A servo motor has to be fixed on top of a closed coupling housing, but its threads face the housing. This piece joins the two. Datum: the housing's top face, on the shaft's axis.

- Housing: bore 25 H7; M3 threads 6 mm deep at x ±12.4, y ±17; top face 42.5 mm square.
- Motor: 25 mm square body, 93 mm tall; pilot 20 h7, 2.5 mm long; two M3 threads 5 mm deep at (9.9, 9.9) and (−9.9, −9.9).
- Motor shaft: 16 mm long from the flange. It must fill a coupling hub that lies 1.5 to 8 mm below the datum. The coupling is 19 mm across.
- The motor, with this piece on it, must come off upward with a straight driver.
- Torque 0.19 N m at peak; motor 0.25 kg.
- Shafts in line: pilot seats concentric within 0.015 mm.
- Quantity: 300 a year.

The shaft limits the thickness. It must reach 8 mm below the housing's face, so the plate may be 8 mm at most; 7.5 mm puts the shaft's end at 8.5 mm.

The motor's two screws enter from below, before the motor goes on the housing. Their heads sink 3.3 mm into the plate, leaving 4.2 mm of grip. The recesses bite into the spigot's rim at two places, and the rest of the rim still centres it.

The outer four screws sit at y ±17, so their 5.5 mm heads clear the motor's side by 1.75 mm and a long driver passes beside the body. This makes the plate 31 × 40 mm.

It is milled from 6061-T6 and anodised. The 25 mm spigot, 2 mm long, and the 20 mm bore are cut in one set-up to keep them concentric. The bore runs through, with 0.5 mm round the coupling.

CAD program (build123d, mm):

```python
"""Motor adapter."""

import math
from build123d import *

HIGH = (Align.CENTER, Align.CENTER, Align.MAX)
CLEAR = {3: 3.4, 4: 4.5, 5: 5.5, 6: 6.6}
SINK = {3: (6, 3.3), 4: (8, 4.5), 5: (9.5, 5.2), 6: (11.5, 6.2)}
MOUTH = 0.3  # countersink of tapped and reamed holes
EDGE = 0.3  # broken edges
LEAD_IN = 0.5  # chamfer of pilots and seats
PILOT_PLAY = 0.01
HOUSING_BORE = 25
ADAPTER_L, ADAPTER_W, ADAPTER_T, ADAPTER_CORNER = 31, 40, 7.5, 0.6
ADAPTER_HOLES = [(x * 12.4, y * 17) for x in (-1, 1) for y in (-1, 1)]
SPIGOT_D, SPIGOT_H = HOUSING_BORE - PILOT_PLAY, 2
PILOT_D = 20
MOTOR_PCD = 28
MOTOR_HOLES = [(s * MOTOR_PCD / 2 * math.cos(math.radians(45)), s * MOTOR_PCD / 2 * math.sin(math.radians(45))) for s in (-1, 1)]


def turned(*profile):
    """A round body through (radius, z) corners."""
    with BuildPart() as body:
        with BuildSketch(Plane.XZ):
            with BuildLine():
                Polyline(*profile, close=True)
            make_face()
        revolve(axis=Axis.Z)
    return body.part


def lead_in_hole(d, depth, lead=MOUTH):
    """A flat-bottomed or through hole from z = 0 down, with a chamfered mouth."""
    return turned((0, 0), (d / 2 + lead, 0), (d / 2, -lead), (d / 2, -depth), (0, -depth))


def facing(direction, *points):
    """Places on a face that looks along direction."""
    return [Plane(origin=point, z_dir=direction).location for point in points]


def rim_edges(body, axis):
    """The outer edges of the two end faces along an axis."""
    faces = body.faces().sort_by(axis)
    return faces[0].outer_wire().edges() + faces[-1].outer_wire().edges()


with BuildPart() as adapter:
    with BuildSketch() as outline:
        Rectangle(ADAPTER_L, ADAPTER_W)
        chamfer(outline.vertices(), ADAPTER_CORNER)
    extrude(amount=ADAPTER_T)
    chamfer(rim_edges(adapter, Axis.Z), EDGE)
    Cylinder(SPIGOT_D / 2, SPIGOT_H, align=HIGH)
    chamfer(adapter.edges().sort_by(Axis.Z)[0], EDGE)
    with Locations((0, 0, ADAPTER_T)):
        add(lead_in_hole(PILOT_D, ADAPTER_T + SPIGOT_H, LEAD_IN), mode=Mode.SUBTRACT)
    with Locations(*ADAPTER_HOLES):
        Hole(CLEAR[3] / 2)
    with Locations(*facing((0, 0, -1), *[(x, y, -SPIGOT_H) for x, y in MOTOR_HOLES])):
        CounterBoreHole(CLEAR[3] / 2, SINK[3][0] / 2, SPIGOT_H + SINK[3][1])

result = adapter.part
```
